Our robot gestures with two glowing paddle arms, each made of two half shells. This is the half toward the body; 3,000 a year. Origin on the shoulder axis in the arm's middle plane, x outward, z up.

The hub's face, 44 mm in diameter, is at x -10, with a 16 mm spigot 2 mm high and four M3 threads on a 24 circle. A 3 mm plate, 43 in diameter, lies inside the arm and spreads the grip of the hub's screws.

The outer half meets this one in the middle plane. Its outline runs from z 35 to -275, 90 wide at -195, with a rebate inside the rim 1 mm deep and 2.3 high. Its screw bosses end at x -2, at (y, z) = (±20, -42), (±25, -105) and (0, -258). A light board, 126 × 20 mm, is centred at z -175 with holes 84 apart. Light must not leak at the seam. Children pull the tip with 40 N, in any direction.

The arm has to glow and survive children, so it is moulded in opal polycarbonate, with a 2.4 mm wall.

A sideways pull of 40 N at the tip is 11 N m at the hub, all of it through the floor that the hub's screws clamp. That floor is 3.5 mm thick, and the plate grips nearly its full 45 mm. A ring wall about 3 mm thick stands round it. Four ribs, 1.3 mm thick at their free edge, run down from it, two of them through the screw wells, and lead the pull from the long shell into the ring. I estimate under 45 MPa at their roots, where polycarbonate yields at about 62; this needs a test. That figure leaves out the notch: from a sharp corner polycarbonate can crack well below its yield. So the corners between ribs and ring, and those round the floor on both its faces, have a radius of 0.5 mm. It eases the notch but doesn't end it, and the test must cover what is left. The hub's chamfered edge clears the radius. The plate can shift by 0.3 mm in the play of screws and spigot; its seat is 45 mm in diameter, which then still leaves 0.2 mm between its edge and the radius.

Where ribs and ring stand on the curved shell, and where ribs meet the screw wells, the program leaves the corners sharp. The mould's drawing calls for the same 0.5 mm there, and the toolmaker gives it by rounding the edges of the core.

Along the seam a lip 2 mm high enters the other half's rebate with 0.2 mm of play. It lines the halves up and blocks the light. Five wells take the screws from the body side, where they are hardly seen. Two 5.8 mm bosses with 2.6 mm pilots hold the light board; a tighter pilot could crack this plastic.

CAD program (build123d, mm):

```python
"""Arm inner."""

import math
from functools import cache
from build123d import *

ARM = [(-275, 3, 5, 5, 2), (-273, 7, 11, 11, 2), (-267, 12, 19, 19, 2), (-255, 18, 29, 29, 2), (-225, 25, 41, 41, 2),
       (-195, 26.5, 45, 45, 2), (-120, 23, 43, 43, 2), (-45, 17, 38, 38, 2.1), (0, 14, 35, 35, 2.2),
       (18, 12.5, 30, 30, 2.2), (29, 9.5, 20, 20, 2.2), (34, 5.5, 10, 10, 2.1), (35, 3, 5, 5, 2)]  # heights from the shoulder
ARM_WALL = 2.4
SEAM = 0.3
DRAFT = 1
SEAM_PLAY = 0.2
ARM_X = 145
CLEAR = {3: 3.4, 4: 4.5, 5: 5.5, 6: 6.6}
PILOT_D = 2.35
FLOOR_T = 2.5
PC_PILOT_D, PC_BOSS_D = 2.6, 5.8  # the arms' polycarbonate takes a wider pilot than ABS
ARM_HUB_D = 44
ARM_HUB_X = 135
ARM_PCD = 24
ARM_PILOT = 16
ARM_ROW = [(20, -42), (25, -105)]  # y, z from the shoulder: a row of screws on each side
ARM_SCREWS = [(s * y, z) for y, z in ARM_ROW for s in (-1, 1)] + [(0, -258)]
ARM_FLOOR = 3.5
ARM_FLOOR_D, ARM_RING_D = 45, 51  # the plate's seat, and the outside of the ring round it
ARM_CORNER = 0.5  # radius of the loaded inside corners; on the curved shell and at the screw wells the mould's drawing gives it
ARM_RIB_T, ARM_RIBS = 1.3, [[(7, 0), (7, -108)], [(15, 0), *ARM_ROW]]  # the ribs of one side, which lead a pull on the arm to that floor
ARM_LIP_T, ARM_LIP_H, ARM_REBATE = 1.1, 2, (1, 0.7)  # the lapped seam; the rebate's depth at its mouth and at its floor
LIGHT_Z = -175
LIGHT_PITCH = 84
LIGHT_X = -5
SIDES = (1, -1)


def cone(at, way, d, length, draft=DRAFT):
    """A pin of diameter d at its start, which widens by the draft along its way."""
    plane = Plane(origin=at, z_dir=way)
    if not draft:
        return Solid.make_cylinder(d / 2, length, plane)
    return Solid.make_cone(d / 2, d / 2 + length * math.tan(math.radians(draft)), length, plane)


def pilot(at, way, depth, d=PILOT_D):
    """The cored hole for an ST2.9 screw."""
    return cone(at, way, d, depth, -0.5)


def block(x0, x1, y0, y1, z0, z1):
    return Solid.make_box(abs(x1 - x0), abs(y1 - y0), abs(z1 - z0), Plane((min(x0, x1), min(y0, y1), min(z0, z1))))


def rib(plane, length, thickness, height, draft=0.7):
    """A rib that is thinnest on the plane and thickens along its normal."""
    grow = 2 * height * math.tan(math.radians(draft))
    return Solid.make_loft([Wire.make_rect(length, thickness, plane), Wire.make_rect(length + grow, thickness + grow, plane.offset(height))], True)


def polar(radius, angles=(45, 135, 225, 315)):
    return [(radius * math.cos(math.radians(a)), radius * math.sin(math.radians(a))) for a in angles]


def smooth(rows, step):
    """Rows at even steps, on curves that pass through the given ones without overshoot."""
    runs = [math.hypot(b[0] - a[0], b[1] - a[1], (b[2] - a[2]) / 2) for a, b in zip(rows, rows[1:])]
    rates = [[(v - u) / h for u, v in zip(a, b)] for a, b, h in zip(rows, rows[1:], runs)]
    slopes = [rates[0], *([2 * p * q / (p + q) if p * q > 0 else 0 for p, q in zip(a, b)] for a, b in zip(rates, rates[1:])), rates[-1]]
    out, count = [], round(sum(runs) / step)
    for i in range(count + 1):
        s, k = i * sum(runs) / count, 0
        while k < len(runs) - 1 and s > runs[k]:
            s, k = s - runs[k], k + 1
        t, h = s / runs[k], runs[k]
        out.append([(1 + 2 * t) * (1 - t) ** 2 * a + t * (1 - t) ** 2 * h * p + t * t * (3 - 2 * t) * b + t * t * (t - 1) * h * q
                    for a, b, p, q in zip(rows[k], rows[k + 1], slopes[k], slopes[k + 1])])
    return out


def inset(rows, depth):
    """The rows of the skin that lies this deep under the given one."""
    out = []
    for k, row in enumerate(rows):
        a, b = rows[max(k - 1, 0)], rows[min(k + 1, len(rows) - 1)]
        slopes = [(b[i] - a[i]) / (b[0] - a[0]) for i in (1, 2, 3)]
        steepest = max(slopes, key=abs)
        rise = depth * steepest / math.hypot(1, steepest)
        out.append([row[0] + rise, *(r + s * rise - depth * math.hypot(1, s) for r, s in zip(row[1:4], slopes)), row[4]])
    return [row for row in out if min(row[1:4]) > 1]


def outline(row, start=0, sweep=360):
    """One section of a skin: all round, or an arc of it closed by its chord."""
    z, width, front, back, n = row
    whole = sweep == 360
    count = 32 if whole else 16
    depth = back if whole or math.sin(math.radians(start + sweep / 2)) > 0 else front
    points = []
    for k in range(count + (not whole)):
        c, s = polar(1, [start + sweep * k / count])[0]
        reach = (abs(c) ** n + abs(s) ** n) ** (-1 / n)
        points.append(Vector(width * c * reach, depth * s * reach, z))
    curve = Edge.make_spline(points, periodic=whole, parameters=list(range(count + 1)))
    return Wire([curve] if whole else [curve, Edge.make_line(points[-1], points[0])])


@cache
def arm_skin(side, depth=0):
    """The inner (-1) or outer (1) half of an arm."""
    return Solid.make_loft([outline(row, 90 - 90 * side - 110, 220) for row in inset(smooth(ARM, 7), depth)])


ARM_SEAT_X = ARM_HUB_X - ARM_X
ARM_SPLIT = -2  # where the bosses of the two halves meet
LIGHT_BOSSES = [(0, LIGHT_Z + s * LIGHT_PITCH / 2) for s in (-1, 1)]


def arm_x(y, z):
    """Half the arm's thickness."""
    _, width, depth, _, n = min(smooth(ARM, 1), key=lambda row: abs(row[0] - z))
    return width * (1 - abs(y / depth) ** n) ** (1 / n)


@cache
def arm_rim(count=144):
    """Points round the inside of the outer half's rim."""
    rim = arm_skin(1, ARM_WALL).intersect(Plane.YZ.offset(1)).face().outer_wire()
    return [rim @ (k / count) for k in range(count)]


def arm_seam(x, depth):
    """An outline this far inside that rim, in eight lengths."""
    points = arm_rim()
    ways = [(b - a).normalized() for a, b in zip(points[-1:] + points, points[1:] + points[:1])]
    inward = depth * math.copysign(1, points[0].cross(ways[0]).X)
    curve = Edge.make_spline([Vector(x, p.Y - w.Z * inward, p.Z + w.Y * inward) for p, w in zip(points, ways)], periodic=True)
    return Wire([curve.trim(k / 8, (k + 1) / 8) for k in range(8)])


def arm_lip():
    """Runs all round in a rebate of the outer half, to locate it and to keep the light in."""
    root, tip, deep = SEAM_PLAY - ARM_REBATE[0], SEAM_PLAY - ARM_REBATE[1], -12
    with BuildPart() as lip:
        add(Solid.make_loft([arm_seam(-SEAM / 2, root), arm_seam(ARM_LIP_H, tip)], True))
        add(Solid.make_loft([arm_seam(deep, -ARM_WALL / 2), arm_seam(-SEAM / 2, -ARM_WALL / 2)], True))
        add(Solid.make_loft([arm_seam(deep - 1, tip + ARM_LIP_T + 0.25), arm_seam(ARM_LIP_H + 1, tip + ARM_LIP_T)], True), mode=Mode.SUBTRACT)
    return lip.part


def arm_rib(start, end, side):
    """From the skin nearly up to the bosses' ends, between two points (y, z)."""
    a, b = (Vector(ARM_SPLIT - 0.5, side * y, z) for y, z in (start, end))
    return rib(Plane((a + b) / 2, b - a, (-1, 0, 0)), (b - a).length, ARM_RIB_T, 24, 0.6)


def arm_root(start, end, side):
    """Rounds both corners between a rib and the ring; it is sunk a little into them."""
    a, b = (Vector(0, side * y, z) for y, z in (start, end))
    way, wires = (b - a).normalized(), []
    for depth in (0, 14):
        ring = ARM_RING_D / 2 + depth * math.tan(math.radians(DRAFT)) - 0.02
        half = ARM_RIB_T / 2 + depth * math.tan(math.radians(0.6)) - 0.02
        arcs = []
        for s in SIDES:
            across = Vector(0, -way.Z, way.Y) * s
            middle = a + across * (half + ARM_CORNER)
            middle = middle + way * (math.sqrt((ring + ARM_CORNER) ** 2 - middle.dot(across) ** 2) - middle.dot(way))
            out = middle.normalized()
            arcs.append([Vector(ARM_SPLIT - 0.5 - depth, 0, 0) + middle - d * ARM_CORNER for d in (out, (out + across).normalized(), across)])
        (p, q, r), (u, v, w) = arcs  # each from the ring to the rib
        wires.append(Wire([Edge.make_three_point_arc(p, q, r), Edge.make_line(r, w), Edge.make_three_point_arc(w, v, u), Edge.make_line(u, p)]))
    return Solid.make_loft(wires, True)


def rounded(pin):
    """A pin whose start has a rounded edge, and so leaves a rounded corner."""
    with BuildPart() as part:
        add(pin)
        fillet(part.edges().filter_by(GeomType.CIRCLE).sort_by(SortBy.RADIUS)[0], ARM_CORNER)
    return part.part


@cache
def arm_inner_outside():
    with BuildPart() as part:
        add(arm_skin(-1))
        add(rounded(cone((ARM_SEAT_X, 0, 0), (-1, 0, 0), ARM_HUB_D + 0.6, 10, 3)), mode=Mode.SUBTRACT)
        add([cone((ARM_SPLIT - FLOOR_T, y, z), (-1, 0, 0), 6.6, 26) for y, z in ARM_SCREWS], mode=Mode.SUBTRACT)
    return part.part


@cache
def arm_inner_inside():
    with BuildPart() as part:
        add(block(-40, -SEAM / 2, -60, 60, -290, 50))
        add(arm_skin(-1, ARM_WALL), mode=Mode.SUBTRACT)
        add(arm_lip())
        add(cone((ARM_SPLIT, 0, 0), (-1, 0, 0), ARM_RING_D, 16))
        for s in SIDES:
            add([arm_rib(start, end, s) for way in ARM_RIBS for start, end in zip(way, way[1:])])
            add([arm_root(*way[:2], s) for way in ARM_RIBS])
        add(rounded(cone((ARM_SEAT_X + ARM_FLOOR, 0, 0), (1, 0, 0), ARM_FLOOR_D, 7)), mode=Mode.SUBTRACT)  # seat of the plate
        add([cone((ARM_SPLIT, y, z), (-1, 0, 0), 10, 28) for y, z in ARM_SCREWS])
        add([cone((LIGHT_X, y, z), (-1, 0, 0), PC_BOSS_D, 26, 0.7) for y, z in LIGHT_BOSSES])
        add([pilot((LIGHT_X, y, z), (-1, 0, 0), min(arm_x(y, z) + LIGHT_X - ARM_WALL - 0.3, 16), PC_PILOT_D) for y, z in LIGHT_BOSSES], mode=Mode.SUBTRACT)
        add([cone((ARM_SPLIT, y, z), (-1, 0, 0), CLEAR[3], 4, 0) for y, z in ARM_SCREWS], mode=Mode.SUBTRACT)
        add([cone((ARM_SEAT_X + ARM_FLOOR, y, z), (-1, 0, 0), CLEAR[3], 4, 0) for y, z in polar(ARM_PCD / 2)], mode=Mode.SUBTRACT)
        add(cone((ARM_SEAT_X + ARM_FLOOR, 0, 0), (-1, 0, 0), ARM_PILOT + 0.2, 4, 0), mode=Mode.SUBTRACT)
    return part.part


outside = arm_inner_outside()
inside = arm_inner_inside()

with BuildPart() as shell:
    add(outside)
    add(inside, mode=Mode.INTERSECT)

result = shell.part
```
